Under the left wing of a model glider that lands on grass, two servos lie in open pockets with their arms hanging out, and each needs closing and shielding, which makes 6,000 pieces a year. From the servo's top face and shaft axis, the case reaches 28 mm inboard and its plug 62 mm; the arm and its ball link fill the space from 1 to 13 mm outboard, reach 14.9 mm below the mounting plane, and swing up to 38° fore and aft on an 18 mm radius. The shaft lies 6.6 mm above that plane, a 2 mm pushrod runs aft from the link 9 mm outboard, and the piece sees sun, wet grass and the airflow. Tape holds it to the foam wing, and peels off for a change of servo.

It sits in sun and gets knocked, so I mould it in ASA, which weathers well. One flat plate, 85 × 63 × 2 mm, covers servo and plug together.

Over the arm the plate bulges into a blister 59 mm long, 22 mm wide and 21 mm deep. Its middle is 7 mm outboard of the servo's top, halfway across the linkage, which leaves a little over 1 mm on each side. Inside it is 19 mm deep, about 4 mm more than the link needs. The front slopes back toward the bottom, so grass slides off it and the air passes with less drag. The same slopes let the blister leave the mould.

The pushrod leaves through a slot 6 mm wide, which starts in the blister's rear and runs out through the plate's edge. The cover can thus be lifted off downward with the pushrod in place, when a servo has to be changed.

CAD program (CadQuery, mm):

```python
"""Left servo cover.

X runs outboard from the blister's middle, which lies 7 mm outboard of the servo's top face; Y runs aft from the shaft's axis, and Z up from the mounting plane.
"""

import math
import cadquery as cq

DRAFT = 1.5  # degrees, on the sides of the pushrod's slot
ARM_T = 2
ARM_Z = 3.5
BALL_Z = 3.5
BLISTER_X = 7  # from the servo's top
COVER, COVER_T, COVER_CORNER = (-71, 14, -35, 28), 2, 3
BLISTER = [(0, 22, -33, 26, 7), (-13, 19, -26, 21, 7), (-21, 12, -15, 16, 5)]  # z, width, front, rear, corner


def tan(degrees):
    return math.tan(math.radians(degrees))


def rectangle(x0, x1, y0, y1, z, radius):
    """A level wire with rounded corners."""
    points = [(x0, y0, z), (x1, y0, z), (x1, y1, z), (x0, y1, z)]
    face = cq.Face.makeFromWires(cq.Wire.makePolygon(points, close=True))
    return face.fillet2D(radius, face.Vertices()).outerWire()


def pocket(x0, x1, y0, y1, floor, mouth, radius=1):
    """A drafted pocket whose floor has these sizes."""
    grow = abs(mouth - floor) * tan(DRAFT)
    wires = [rectangle(x0 - g, x1 + g, y0 - g, y1 + g, z, radius) for z, g in ((floor, 0), (mouth, grow))]
    return cq.Workplane(obj=cq.Solid.makeLoft(wires, True))


def blister(wall=0.0):
    """The bulge over a servo's arm, or the room inside it; z 0 is the cover's seat."""
    levels = [(z + (wall if k == len(BLISTER) - 1 else 0), w / 2 - wall, front + wall * 1.2, rear - wall * 1.1, r - wall) for k, (z, w, front, rear, r) in enumerate(BLISTER)]
    wires = [rectangle(-half, half, front, rear, z, r) for z, half, front, rear, r in levels]
    return cq.Workplane(obj=cq.Solid.makeLoft(wires))


def rod_exit():
    """The pushrod's way out of the blister."""
    x = ARM_Z + ARM_T + BALL_Z - BLISTER_X
    return pocket(x - 3, x + 3, BLISTER[-1][3] + 1.5, COVER[3] + 5, 0, -30, 1.5)


def make_servo_cover():
    x0, x1, y0, y1 = COVER
    return (
        cq.Workplane("XY")
        .box(x1 - x0, y1 - y0, COVER_T, centered=False)
        .translate((x0, y0, -COVER_T))
        .edges("|Z")
        .fillet(COVER_CORNER)
        .union(blister())
        .cut(blister(COVER_T))
        .cut(rod_exit())
    )


result = make_servo_cover()
```
